This piece holds one geared rotor drive in a small quadcopter's pod. Datum: rotor axis, z = 0 at the shell's seam, x outward.

- Motor: 7 x 20 mm can at x = -12.6, front face down at z = -2.6, dropped in from above with its 4.98 mm pinion fitted. Two 0.8 mm leads come down the can at 145 degrees and need holding.
- Two bushes, 4 mm outside and 2 long, outer faces at z = -2.5 and 11.5. The gear wheel, 21.3 mm across, turns below z = -3.8; only its 4.2 mm hub reaches higher, to z = -2.6, and passes the lift to the lower bush.
- Shell ledges at z = -1.1 and ribs at z = 0 clamp it at ±25 and ±100 degrees, from 11 mm radius outward. The pod is 12.3 mm in radius inside; a 2.7 mm wide boss intrudes at x = 11.3.
- Vertical 1.7 mm screws: the shell's at x = -20.5, passing through, where the shells' bosses clamp it at the same two heights; the guard's at x = 9.2, biting here, under a roof at z = 6.1.

Gear centres may err by 0.1 mm, in damp air too. Rotor torque is 4 mN m, lift 0.32 N. 400,000 a year.

The 0.1 mm on the gear centres decides the layout: sleeve and shaft tube are one moulding, with all but the lower bush's seat cored from the same mould half. ABS takes up next to no water, so damp air doesn't move them.

A 1.1 mm plate fills the gap between ledges and ribs. It is a ring of 12.05 mm radius with spokes, notched round the boss so that it can't turn. A tab reaches inboard to the shell screw, and a post at x = 9.2 takes the guard's screw. An upright web ties sleeve to tube.

The sleeve grips 8.5 mm of the can. Its bore is 7.1 mm and drafted, so six straight ribs at 6.91 mm do the gripping and crush to suit the can. The floor's 5.5 mm hole lets the pinion through. A 1.5 mm slot pinches the two leads side by side.

Bush seats are 3.95 mm, a light press, with lead-ins. Between them the bore narrows to 3.2 mm, which gives each bush a shoulder.

The model, in FreeCAD:

```python
"""Motor carrier. Motor sleeve and shaft tube in one moulding, on a ring that lies between the shells' ledges and ribs; a notch round the pod's boss clocks it"""

import math
import FreeCAD as App
import Part
from FreeCAD import Vector

WALL = 0.9
DRAFT = 1
POD_TOP = 7
POD_RIB_D = 3
POD_PIN_BOSS = 11.3
MODULE = 0.3
PINION_TEETH = 14
GEAR_TEETH = 70
MOTOR_X = -MODULE * (PINION_TEETH + GEAR_TEETH) / 2
GUARD_SCREW_X = 9.2
SCREW_HOLE = 1.9
PILOT = 1.35
BOSS_D = 3.6
NECK_SCREW_X = -20.5  # on the pod's centre line
CORELESS_MOTOR_D = 7  # can diameter
CORELESS_MOTOR_WIRE = 0.8  # lead diameter over its sleeve
MOTOR_Z, MOTOR_SEAT, MOTOR_RIBS = -2.6, CORELESS_MOTOR_D - 0.09, 6  # the motor's front face; the straight crush ribs that grip its can
LEAD_ANGLE, LEAD_SLOT, LEAD_SLOT_Z = 145, 2 * CORELESS_MOTOR_WIRE - 0.1, 2.5  # a slot in the sleeve grips both leads and turns them past the shell's screw
PLATE_T = 1.1
RING_R = 12.05
RING_W = 1.3
SPOKE_ANGLES = (0, 100, -100)
TUBE_D, TUBE_BORE, SLEEVE_D, SLEEVE_BORE, SLEEVE_GRIP, SLEEVE_FLOOR, SLEEVE_HOLE = 5.8, 3.2, 9.2, 7.1, 8.5, 0.8, 5.5
BUSH_D = 4
BUSH_L = 2
BUSH_Z = (-2.5, 9.5)
BUSH_PROUD = 0.2
BUSH_PRESS = 0.05

ORIGIN, Z_AXIS = Vector(0, 0, 0), Vector(0, 0, 1)


def post(d, root, tip, x=0, draft=DRAFT):
    """A round boss or core pin, d across at its tip and wider by the draft toward its root."""
    height, base = abs(tip - root), Vector(x, 0, min(root, tip))
    if not draft:
        return Part.makeCylinder(d / 2, height, base)
    root_r = d / 2 + height * math.tan(math.radians(draft))
    low_r, high_r = (root_r, d / 2) if tip > root else (d / 2, root_r)
    return Part.makeCone(low_r, high_r, height, base)


def block(xs, ys, root, tip, draft=DRAFT):
    """A rib, box or pocket that spans xs and ys at its tip and is wider by the draft toward its root."""
    sections = []
    for z, grow in ((root, abs(tip - root) * math.tan(math.radians(draft))), (tip, 0)):
        x0, x1, y0, y1 = xs[0] - grow, xs[1] + grow, ys[0] - grow, ys[1] + grow
        sections.append(Part.makePolygon([Vector(x0, y0, z), Vector(x1, y0, z), Vector(x1, y1, z), Vector(x0, y1, z), Vector(x0, y0, z)]))
    return Part.makeLoft(sections, True, True)


tube_foot, tube_top, sleeve_top = BUSH_Z[0] + BUSH_PROUD, BUSH_Z[1] + BUSH_L - BUSH_PROUD, MOTOR_Z + SLEEVE_GRIP

# Ring, spokes, neck and screw pad
plate_base = Vector(0, 0, -PLATE_T)
ring = Part.makeCylinder(RING_R, PLATE_T, plate_base).cut(Part.makeCylinder(RING_R - RING_W, PLATE_T, plate_base))
spokes = [Part.makeBox(RING_R - 0.5, 1.4, PLATE_T, Vector(0, -0.7, -PLATE_T)).rotated(ORIGIN, Z_AXIS, angle) for angle in SPOKE_ANGLES]
neck_r = (BOSS_D + 0.8) / 2
neck_end = Part.Arc(Vector(NECK_SCREW_X, neck_r, -PLATE_T), Vector(NECK_SCREW_X - neck_r, 0, -PLATE_T), Vector(NECK_SCREW_X, -neck_r, -PLATE_T))
neck_sides = Part.makePolygon([
    Vector(NECK_SCREW_X, -neck_r, -PLATE_T),
    Vector(0, -neck_r, -PLATE_T),
    Vector(0, neck_r, -PLATE_T),
    Vector(NECK_SCREW_X, neck_r, -PLATE_T),
])
neck = Part.Face(Part.Wire([neck_end.toShape()] + neck_sides.Edges)).extrude(Vector(0, 0, PLATE_T))
pad = Part.makeCylinder(BOSS_D / 2 + 1, PLATE_T, Vector(GUARD_SCREW_X, 0, -PLATE_T))
notch = Part.makeBox(POD_RIB_D, POD_RIB_D, PLATE_T, Vector(POD_PIN_BOSS - 0.15, -POD_RIB_D / 2, -PLATE_T))
carrier = ring.multiFuse(spokes + [neck, pad]).cut(notch).removeSplitter()

# Tube, sleeve, screw boss and the web between them
bodies = []
for d, x, ends in ((TUBE_D, 0, (tube_foot, tube_top)), (SLEEVE_D, MOTOR_X, (MOTOR_Z - SLEEVE_FLOOR, sleeve_top))):
    bodies += [post(d, -PLATE_T / 4, z, x, draft=0.6) for z in ends]
bodies += [post(BOSS_D, 0, POD_TOP - WALL, GUARD_SCREW_X), block((MOTOR_X + 2, -1), (-PLATE_T / 2, PLATE_T / 2), 0, POD_TOP - 2)]
carrier = carrier.multiFuse(bodies).removeSplitter()

# Motor bore and its crush ribs; the bore's seam lies under the first rib
rib_angle = LEAD_ANGLE + 180 / MOTOR_RIBS
bore = post(SLEEVE_BORE, sleeve_top, MOTOR_Z, MOTOR_X, draft=0.6).rotated(Vector(MOTOR_X, 0, 0), Z_AXIS, rib_angle)
carrier = carrier.cut(bore)
rib = block((MOTOR_SEAT / 2 - 0.1, MOTOR_SEAT / 2 + 0.55), (-0.12, 0.12), MOTOR_Z, sleeve_top, draft=0.6)
ribs = [rib.rotated(ORIGIN, Z_AXIS, rib_angle + i * 360 / MOTOR_RIBS).translated(Vector(MOTOR_X, 0, 0)) for i in range(MOTOR_RIBS)]
carrier = carrier.multiFuse(ribs).removeSplitter()
for pin in (
    post(MOTOR_SEAT, sleeve_top, MOTOR_Z, MOTOR_X, draft=0),
    post(MOTOR_SEAT, sleeve_top, sleeve_top - 0.5, MOTOR_X, draft=16),
    post(SLEEVE_HOLE, MOTOR_Z, MOTOR_Z - SLEEVE_FLOOR, MOTOR_X),
):
    carrier = carrier.cut(pin)

lead_slot = block((1, CORELESS_MOTOR_D), (-LEAD_SLOT / 2, LEAD_SLOT / 2), sleeve_top, LEAD_SLOT_Z, draft=0.6)
carrier = carrier.cut(lead_slot.rotated(ORIGIN, Z_AXIS, LEAD_ANGLE).translated(Vector(MOTOR_X, 0, 0)))

# Bush seats, shaft bore and screw holes
for mouth, shoulder in ((tube_foot, BUSH_Z[0] + BUSH_L), (tube_top, BUSH_Z[1])):
    carrier = carrier.cut(post(BUSH_D - BUSH_PRESS, mouth, shoulder, draft=0))
    carrier = carrier.cut(post(BUSH_D - BUSH_PRESS, mouth, mouth + math.copysign(0.3, shoulder - mouth), draft=20))
for pin in (
    post(TUBE_BORE, BUSH_Z[1], BUSH_Z[0] + BUSH_L, draft=0.6),
    post(PILOT - 0.1, POD_TOP - WALL, 0.5, GUARD_SCREW_X, draft=0.6),
    post(SCREW_HOLE, 0, -PLATE_T, NECK_SCREW_X),
):
    carrier = carrier.cut(pin)

result = carrier.removeSplitter()
Part.show(result)
```
